Two of these electrodes stand on top of a robotic mower. When rain bridges them, a small current flows and the mower goes home.

- Each passes through a 4.1 mm hole in a 3 mm plastic wall. The holes are 18 mm apart.
- Outside, a rubber washer 4 x 8 x 1 mm lies under the probe, squeezed to 0.8 mm. It must be fully covered.
- Inside, a ring terminal for M4, 0.6 mm thick, and an M4 nut, 3.2 mm high, hold the probe and take its signal.
- The exposed surface must stay conductive through years of rain, sun and fertiliser, and must not catch a wiping hand.
- 20,000 a year.

What's needed is a short M4 stud with a broad, bare head. Plated steel would rust once its coating wore, so I use stainless 304. At 20,000 a year it is headed from wire and the thread is rolled, with no chips.

The head is 8 mm across, exactly the washer's size, so it squeezes the rubber over its whole face. That leaves 10 mm between the two heads. It is 2 mm high: a 1.2 mm upright rim to grip while the nut is tightened, then a 45° bevel so no sharp corner stands up. There is no recess in the top to hold dirt and water.

Washer, wall, terminal and nut add up to 0.8 + 3 + 0.6 + 3.2 = 7.6 mm. A 12 mm shank leaves over 4 mm to start the nut by hand, and its end is chamfered.

The part in CadQuery (millimetres):

```python
"""Rain probe."""

import cadquery as cq

PROBE = (4, 12, 8, 1.2, 2)  # thread, length; the head's diameter, rim and height

d, length, head, rim, high = PROBE
probe = (
    cq.Workplane("XZ")
    .polyline([
        (0, -length),
        (d / 2 - 0.4, -length),
        (d / 2, 0.4 - length),
        (d / 2, 0),
        (head / 2, 0),
        (head / 2, rim),
        (head / 2 + rim - high, high),
        (0, high),
    ])
    .close()
    .revolve(360, (0, 0, 0), (0, 1, 0))
)

result = probe
```
